- Carries the loose cables behind a measuring bench to a cabinet at one end: one from the mains inlet at the other end, and three from two desk ports above the run, 360 and 710 mm along it from the inlet's end.
- It hangs from the bench's rear rail, a steel tube 25 mm deep. Datum: the rail's underside and its front face.
- The rail has three 3.3 mm holes for 4.2 mm tapping screws in the middle of its underside, 500 mm apart.
- Cables: four, from 4 to 8 mm thick, lying side by side and never stacked, about 2 kg in all. They must be laid in from the front without threading.
- Run to cover: about 1.2 m.
- Room: 110 mm below the rail and 110 mm in front of it.
- Dust and coolant mist; knees and brooms may touch it.
- One per bench, 20 benches a year.

One strip of 1.5 mm DC01 does it all, laser-cut and bent three times along its 1,215 mm, then powder coated. No welding is needed.

The top flange lies under the rail and ends flush with its rear face. Three 5.5 mm holes give the 4.2 mm screws some play over the 500 mm pitch. From there a back wall drops about 95 mm and stiffens the tray between screws.

The floor is 86.5 mm wide inside, enough for four cables with space between them. A 40 mm front lip keeps them in. Above it about 55 mm stays open, so cables are laid in from the front.

The floor hangs on one side only, but 20 N at 44 mm gives 0.9 N m, about 2 MPa over the full length. The cut edges are brushed before bending, for the coating and for the cables.

The model, in build123d:

```python
"""Cable tray. x runs to the rear, y up and z along the rail, so UP points along the rail and SOUTH down.
The rail's underside is at y = 675 and its front face at x = 870; z = 0 is the tray's end at the mains inlet."""

from collections import namedtuple
from functools import cache
from build123d import *

DESK_Z = 725
RAIL_H = 25
REAR_RAIL_Y = 870
DESK_T = 25
BEARER_Z = DESK_Z - DESK_T - RAIL_H
PANEL_T = 1.5
TRAY_XS, TRAY_Y, TRAY_Z, TRAY_LIP, TRAY_SCREW_XS = (75, 1290), 780, 580, 40, (200, 700, 1200)
BEND_R, EDGE_BREAK = 2, 0.3  # the cut edges of sheet are brushed before it is bent and coated
UP = (0, 0, 1)
SOUTH = (0, -1, 0)
Drilling = namedtuple("Drilling", "at along d depth through tap tap_depth sink ream")


def plain(at, along, d, depth, through=True, sink=0, ream=False):
    return Drilling(Vector(at), Vector(along), d, depth, through, 0, 0, sink, ream)


def drill(holes):
    """Cuts holes into the part being built; blind ones end in the drill's point."""
    cutters = []
    for h in holes:
        r, lead = h.d / 2, 0.5
        mouth = h.tap[0] / 2 if h.tap else r
        side = [(h.sink / 2, -lead), (h.sink / 2, 0), (mouth, h.sink / 2 - mouth)] if h.sink else [(mouth, -lead)]
        side += [(mouth, h.depth + lead)] if h.through else [(mouth, h.tap_depth), (r, h.tap_depth), (r, h.depth)] if h.tap else [(r, h.depth)]
        tip = h.depth + (lead if h.through else 0.3 * h.d)
        section = Face(Wire.make_polygon([(x, 0, z) for x, z in [(0, -lead), *side, (0, tip)]]))
        cutters.append(Plane(h.at, z_dir=h.along) * Solid.revolve(section, 360, Axis.Z))
    if cutters:
        add(cutters, mode=Mode.SUBTRACT)


def rounded_outline(points, plane=Plane.XY):
    """Sketch from (x, y) or (x, y, corner radius) points."""
    with BuildSketch(plane) as outline:
        Polygon(*[p[:2] for p in points], align=None)
        for p in points:
            if len(p) > 2 and p[2]:
                fillet(outline.vertices().sort_by_distance(p[:2])[0], p[2])
    return outline.sketch


Fold = namedtuple("Fold", "line t r width")


def folded(fold, holes=(), windows=()):
    """Bent sheet with its cut edges broken: fold.line runs along the middle of its section, and it is fold.width long in z."""
    line = [Vector(p) for p in fold.line]
    ways = [(b - a).normalized() for a, b in zip(line, line[1:])]
    sides = {1: [], -1: []}
    for point, before, after in zip(line, ways[:1] + ways, ways + ways[-1:]):
        across = Vector(0, 0, 1).cross(before + after) / (1 + before.dot(after)) * fold.t / 2
        turn = before.cross(after).Z
        for side, corners in sides.items():
            corner = point + across * side
            corners.append((corner.X, corner.Y, 0 if abs(turn) < 1e-6 else fold.r + fold.t * (turn * side < 0)))
    with BuildPart() as sheet:
        extrude(rounded_outline(sides[1] + sides[-1][::-1]), fold.width, dir=UP)
        ends = [edge for edge in sheet.edges().filter_by(Plane.XY) if abs(edge.length - fold.t) > 1e-3]
        lips = [edge for tip in (line[0], line[-1]) for edge in sheet.edges().filter_by(Axis.Z).sort_by_distance(tip + (0, 0, fold.width / 2))[:2]]
        chamfer(ends + lips, EDGE_BREAK)
        drill(holes)
        for window in windows:
            extrude(window, 2 * fold.t, both=True, mode=Mode.SUBTRACT)
    return sheet.part


TRAY_TOP, TRAY_BACK = BEARER_Z - PANEL_T / 2, REAR_RAIL_Y - 2
TRAY = Fold([(TRAY_Y, TRAY_Z + TRAY_LIP), (TRAY_Y, TRAY_Z), (TRAY_BACK, TRAY_Z), (TRAY_BACK, TRAY_TOP), (REAR_RAIL_Y + RAIL_H, TRAY_TOP)], PANEL_T, BEND_R, TRAY_XS[1] - TRAY_XS[0])


@cache
def make_cable_tray():
    return folded(TRAY, [plain((REAR_RAIL_Y + RAIL_H / 2, BEARER_Z, x - TRAY_XS[0]), SOUTH, 5.5, PANEL_T) for x in TRAY_SCREW_XS])


result = make_cable_tray()
```
